Design the link between the shoulder and elbow of a robot arm. The two axes are parallel, 595 mm apart. Take the shoulder reducer's output face as datum.

Shoulder output: 118 mm pilot, nine M10 threads on a 92 circle. Elbow output: 94 mm pilot, nine M8 threads on a 72 circle, its face 38 mm further out. Each face also has a 6 mm pin hole on its screw circle, midway between two threads, and a bore in the middle that is open to the grease; the reducer is filled there, through the link. Both reducers lie on the inner side. Their cases, 159 mm across at the shoulder and 133 mm at the elbow, reach to 8 mm from the output faces. The shoulder's body ends 42 mm inside the datum and the elbow's 1 mm inside it; the link must clear bodies and cases as it swings. The output screws must be reachable from outside.

A cable loom enters near the shoulder through a conduit fitting with a 30 mm bore, whose 66 × 56 mm flange has four M5 screws at 54 × 42 mm, and leaves near the elbow through an M36 × 1.5 fitting. Fitters need to get a hand to it. Two earth wires end inside the link, each on an M4 screw.

The shoulder end sees 360 N m at rest and 1,000 N m at peak. Stiffness matters more than weight. We build 300 a year. Our only mill long enough has a fast spindle for small cutters and light cuts.

Stiffness and a hidden loom both point to a closed hollow beam. Cast in ductile iron, it is more than twice as stiff as the same shape in aluminium.

The walls are 6 mm. The beam is at least 122 mm deep in the plane of swing, with a narrower spine, 92 mm deep, on its outer side. Counting only a 92 × 86 mm box, the peak of 1,000 N m gives about 19 MPa in the span.

Each end is a round hub with an open recess on the outside, where the nine output screws are driven. They clamp 17 mm of iron at the shoulder and 15 mm at the elbow. A 6 mm pin hole clocks each joint.

Two hand holes in the inner face, each 52 mm wide, give access to the loom and hold the main core in the mould. They lie in the middle of that face, where bending is least. A hand can be 100 mm wide, and a round 52 mm hole admits only fingers, so the lower hole is 120 mm long along the arm. The metal round it is at least 11 mm thick, for the lid's threads. Its lid is asked of the lids' designer: 76 × 144 mm with 33 mm corner radii and 2 mm thick, with six M4 screws, four at 50 × 116 mm and two at mid-length, 65 mm apart. Both reducer seats are milled in one clamping, so the axes stay parallel; light cuts suffice there.

CAD program (FreeCAD, mm):

```python
"""Upper arm. The origin lies on the shoulder axis, in the robot's middle plane; z runs to the elbow and -x outward, so the shoulder reducer's output face is at x = -103."""

import math
import FreeCAD as App
import Part
from FreeCAD import Vector


def across(x, y=0, z=0, way=1):
    """A face that looks sideways (way: -1 left, 1 right)."""
    return App.Placement(Vector(x, y, z), App.Rotation(Vector(0, way, 0), Vector(0, 0, 1), Vector(way, 0, 0), "ZXY"))


def shifted(face, x, y, z):
    """A face moved along its own axes."""
    return face * App.Placement(Vector(x, y, z), App.Rotation())


def spun(face, angle):
    """A face turned about its normal."""
    return face * App.Placement(Vector(), App.Rotation(Vector(0, 0, 1), angle))


def polar(radius, angle):
    return radius * math.cos(math.radians(angle)), radius * math.sin(math.radians(angle))


def ring(circle, count):
    return [polar(circle / 2, 90 + 180 / count + k * 360 / count) for k in range(count)]


def grid(xs, ys):
    return [(x, y) for y in ys for x in xs]


def groove(cord):
    """Width and depth for an O-ring: it is squeezed by a quarter, and fills three quarters at most."""
    return round(1.5 * cord, 1), round(0.75 * cord, 1)


class Holes:
    def __init__(self, face, points, d, depth, kind="drill"):  # kind: drill, tap or ream
        self.face, self.points, self.d, self.depth, self.kind = face, points, d, depth, kind


class Seat:
    """An H7 bore with a lead-in."""

    def __init__(self, face, d, depth):
        self.face, self.d, self.depth = face, d, depth


class Cycloidal:
    def __init__(self, *sizes):
        self.outer, self.carrier, self.back, self.out_circle, self.out_screw = sizes


class Hub:
    def __init__(self, *sizes):
        (self.z, self.radius, self.boss, self.inner, self.ledge,
         self.step, self.outer, self.recess, self.floor, self.face) = sizes


PITCH = {4: 0.7, 5: 0.8, 10: 1.5, 36: 1.5}
CLEAR = {8: 9, 10: 11}
DRAFT = 1.5
SLOPE = math.tan(math.radians(DRAFT))
LEAD_IN = 0.5
DOWEL_PRESS = 0.03  # a dowel's fixed end sits in a blind hole from an undersize reamer
DOWEL = 6
DOWEL_DEEP = 8
NOTCH, NOTCH_LONG = 4, 5  # an axis is at its zero when a 4 mm gauge enters the notches on both sides of the joint
ARM_LONG = 595
RV_2 = Cycloidal(159, 118, 42, 92, 10)
RV_3 = Cycloidal(133, 94, 39, 72, 8)
BARREL = 97
BARREL_LEFT = -61
J2_FACE = BARREL_LEFT - RV_2.back
ARM_PARTING = 116
ARM_WALL = 6
ARM_ROWS = [(30, 66, 122, 155, 86, 72), (110, 70, 123, 157, 75, 60), (200, 78, 129, 164, 65, 50), (300, 89, 138, 175, 61, 46), (400, 99, 147, 185, 61, 46), (490, 105, 153, 189, 66, 49), (570, 106, 155, 189, 76, 55)]
ARM_ROOM = (102, 516)
J3_FACE = -102 - RV_3.back
LOW_HUB = Hub(0, 96, 84, 62.5, 119, 134, 160, 71, 120, -J2_FACE)
TOP_HUB = Hub(ARM_LONG, 83, 64, 103.5, 158, 176, 194, 55, 156, -J3_FACE)
HUBS = ((LOW_HUB, RV_2), (TOP_HUB, RV_3))
HUB_PILOT, HUB_RING, HUB_CORD = 5, 50, 2  # the O-ring keeps the grease from the screw holes
GATE_FLAT = 3.2 - LOW_HUB.radius
HUB_SEATS = [Seat(across(HUB_PILOT - h.face, 0, h.z), rv.carrier, HUB_PILOT) for h, rv in HUBS]
HUB_HOLES = [Holes(across(-h.floor, 0, h.z, -1), ring(rv.out_circle, 9), CLEAR[rv.out_screw], h.floor - h.face) for h, rv in HUBS]
HUB_GREASE = [Holes(shifted(h.face, 0, 0, -1), [(0, 0)], 10, h.depth - 2.5, "tap") for h in HUB_HOLES]
HUB_DOWELS = [Holes(across(-h.face, 0, h.z), [(0, rv.out_circle / 2)], DOWEL - DOWEL_PRESS, DOWEL_DEEP, "ream") for h, rv in HUBS]
ARM_INLET = Seat(spun(across(-166, 0, 124, -1), 25), 32, 20)
INLET_PAD = (66, 56)
INLET_THREADS = Holes(ARM_INLET.face, grid((-27, 27), (-21, 21)), 5, 7.5, "tap")
ARM_OUTLET = Holes(across(-195, 0, 494, -1), [(0, 0)], 36, 16, "tap")
CONDUIT_BOSS = 54
HAND_HOLE = 52
HAND_PAD = 78
LONG_HOLE, LONG_PAD = (HAND_HOLE, 120, 20), (HAND_PAD, 146, 33)  # width, length and corners of the lower hand hole and its pad; a hand can be 100 mm wide
LONG_SCREWS = grid((-25, 25), (-58, 58)) + [(-32.5, 0), (32.5, 0)]
HAND_THREADS = [Holes(across(-out, 0, z), points, 4, 7, "tap") for out, z, points in ((70, 190, LONG_SCREWS), (96, 445, ring(65, 4)))]
ARM_EARTH = Holes(across(-148, 0, HAND_THREADS[0].face.Base.z), [(8, 0), (-8, 0)], 4, 8, "tap")  # on a boss that faces the lower hand hole
DRUM = 81
ARM_NOTCHES = [across(-h.inner, radius, h.z) for h, radius in ((LOW_HUB, BARREL - 5), (TOP_HUB, DRUM - 4))]


def outline(points, z=0):
    """A closed wire through corners (x, y) or (x, y, radius)."""
    corners = [Vector(p[0], p[1], z) for p in points]
    bends = []
    for i, p in enumerate(points):
        corner = corners[i]
        radius = p[2] if len(p) > 2 else 0
        if not radius:
            bends.append([corner])
            continue
        back = (corners[i - 1] - corner).normalize()
        ahead = (corners[(i + 1) % len(corners)] - corner).normalize()
        half = back.getAngle(ahead) / 2
        reach = radius / math.tan(half)
        middle = corner + (back + ahead).normalize() * (radius / math.sin(half) - radius)
        bends.append([corner + back * reach, middle, corner + ahead * reach])
    edges = []
    for i, bend in enumerate(bends):
        if len(bend) > 1:
            edges.append(Part.Arc(*bend).toShape())
        edges.append(Part.LineSegment(bend[-1], bends[(i + 1) % len(bends)][0]).toShape())
    return Part.Wire(edges)


def oblong(x0, x1, y0, y1, radius=0):
    return [(x0, y0, radius), (x1, y0, radius), (x1, y1, radius), (x0, y1, radius)]


def centred(wide, high, radius=0):
    return oblong(-wide / 2, wide / 2, -high / 2, high / 2, radius)


def pad(points, face, high):
    """Extrudes corners from a face; a negative height goes into it."""
    solid = Part.Face(outline(points)).extrude(Vector(0, 0, high))
    solid.Placement = face
    return solid


def tapered_pad(wide, long, radius, face, high, taper=3):
    """A pad with round corners that narrows upward."""
    inset = high * math.tan(math.radians(taper))
    foot = outline(centred(wide, long, radius))
    top = outline(centred(wide - 2 * inset, long - 2 * inset, radius - inset), high)
    solid = Part.makeLoft([foot, top], True, True)
    solid.Placement = face
    return solid


def turned(points, face):
    """Revolves corners (radius, height over the face) about the face's normal."""
    solid = Part.Face(outline(points)).revolve(Vector(0, 0, 0), Vector(0, 1, 0), 360)
    solid.Placement = face * App.Placement(Vector(), App.Rotation(Vector(1, 0, 0), 90))
    return solid


def drill(*patterns):
    """Cutters for hole patterns; the drill runs on below a thread or a reamed length."""
    cutters = []
    for holes in patterns:
        r = holes.d / 2
        wall = [(r, 0), (r, -holes.depth)]
        if holes.kind == "tap":
            core = r - PITCH[holes.d] / 2
            wall += [(core, -holes.depth), (core, -holes.depth - 2.5 * PITCH[holes.d])]
        if holes.kind == "ream":
            wall += [(r - 0.1, -holes.depth), (r - 0.1, -holes.depth - 0.6)]
        for x, y in holes.points:
            cutters.append(turned([(0, 0), *wall, (0, wall[-1][1])], shifted(holes.face, x, y, 0)))
    return cutters


def bore(seat):
    r = seat.d / 2
    return turned([(0, 0), (r + LEAD_IN, 0), (r, -LEAD_IN), (r, -seat.depth), (0, -seat.depth)], seat.face)


def notch(place):
    """A cutter with a round inner end that runs out over the rim."""
    r = NOTCH / 2
    end = Part.Arc(Vector(0, r, 0), Vector(-r, 0, 0), Vector(0, -r, 0)).toShape()
    sides = Part.makePolygon([Vector(0, -r, 0), Vector(2 * NOTCH, -r, 0), Vector(2 * NOTCH, r, 0), Vector(0, r, 0)])
    solid = Part.Face(Part.Wire([end, sides])).extrude(Vector(0, 0, -NOTCH_LONG))
    solid.Placement = place
    return solid


def arm_section(z, inner, ledge, outer, half, spine, wall=0):
    """A wide beam with a narrower spine on its outer side."""
    half, spine, ledge = half - wall, spine - wall, ledge - wall / 2
    side = [(inner + wall, half - (ARM_PARTING - inner) * SLOPE, 9 - wall * 0.7), (ARM_PARTING, half, 0), (ledge, half - (ledge - ARM_PARTING) * SLOPE, 6), (ledge + 16, spine, 6), (outer - wall, spine - 1, 11 - wall)]
    if wall:
        del side[1]
    return outline([(-out, y, r) for out, y, r in side] + [(-out, -y, r) for out, y, r in side[::-1]], z)


def arm_beam(wall=0):
    return Part.makeLoft([arm_section(*row, wall) for row in ARM_ROWS], True, False, False, 8)


def arm_skin():
    skin = arm_beam()
    for (h, rv), beam_side in zip(HUBS, (90, -90)):
        axis, skirt, seat = across(0, 0, h.z, -1), rv.outer / 2 + 3, h.face - HUB_PILOT
        rim = turned([(0, h.inner), (h.radius - (ARM_PARTING - h.inner) * SLOPE, h.inner), (h.radius, ARM_PARTING), (0, ARM_PARTING)], spun(axis, -90))
        boss = turned([(0, ARM_PARTING), (h.radius, ARM_PARTING), (h.radius - (h.ledge - ARM_PARTING) * SLOPE, h.ledge, 5), (h.boss, h.step, 5), (h.boss - 1, h.outer, 4), (0, h.outer)], spun(axis, beam_side))
        skin = skin.fuse(rim.fuse(boss)).removeSplitter()
        skin = skin.cut(turned([(0, h.floor - 1), (19.5, h.floor - 1), (20, h.floor), (h.recess - 8, h.floor), (h.recess - 7.5, h.floor - 1), (h.recess - 1.5, h.floor - 1, 3), (h.recess, h.outer + 5), (0, h.outer + 5)], axis))
        skin = skin.cut(turned([(0, h.inner - 8), (skirt + 1.5, h.inner - 8), (skirt, seat + 1, 3), (rv.carrier / 2 + 10.5, seat + 1), (rv.carrier / 2 + 10, seat), (21, seat), (20, h.face + 1.5), (0, h.face + 1.5)], axis))  # the skirt over the reducer
    pads = [
        tapered_pad(INLET_PAD[0] + 2, INLET_PAD[1] + 2, 8, shifted(ARM_INLET.face, 0, 0, -12), 12),
        turned([(0, -10), (CONDUIT_BOSS / 2, -10), (CONDUIT_BOSS / 2 - 1, 0), (0, 0)], ARM_OUTLET.face),
        tapered_pad(*(size + 2 for size in LONG_PAD), shifted(HAND_THREADS[0].face, 0, 0, -20), 20),
        turned([(0, -14), (HAND_PAD / 2 + 1, -14), (HAND_PAD / 2, 0), (0, 0)], HAND_THREADS[1].face),
    ]
    for one in pads:
        skin = skin.fuse(one)
    return skin.removeSplitter()


def arm_room():
    room = arm_beam(ARM_WALL)
    room = room.common(Part.makeBox(500, 500, ARM_ROOM[1] - ARM_ROOM[0], Vector(-250, -250, ARM_ROOM[0])))
    room = room.cut(pad(centred(28, 14, 6), ARM_EARTH.face, -20))
    room = room.cut(pad(centred(*LONG_PAD), HAND_THREADS[0].face, -11))  # leaves metal for the lid's threads where the pad is low
    room = room.fuse(pad(centred(*LONG_HOLE), shifted(HAND_THREADS[0].face, 0, 0, 10), -40))
    room = room.fuse(turned(oblong(0, HAND_HOLE / 2, -30, 10), HAND_THREADS[1].face))
    return room.removeSplitter()


wide, deep = groove(HUB_CORD)
arm = arm_skin().cut(arm_room())
arm = arm.cut(Part.makeBox(800, 800, 200, Vector(-400, -400, GATE_FLAT - 200)))
arm = arm.cut([bore(seat) for seat in (*HUB_SEATS, ARM_INLET)])
for seat in HUB_SEATS:
    r = (HUB_RING - 1) / 2
    arm = arm.cut(turned(oblong(r, r + wide, -seat.depth - deep, 0), seat.face))
arm = arm.cut(drill(*HUB_HOLES, *HUB_DOWELS, *HUB_GREASE, *HAND_THREADS, ARM_EARTH, INLET_THREADS, ARM_OUTLET))
arm = arm.cut([notch(place) for place in ARM_NOTCHES])

result = arm.removeSplitter()
Part.show(result)
```
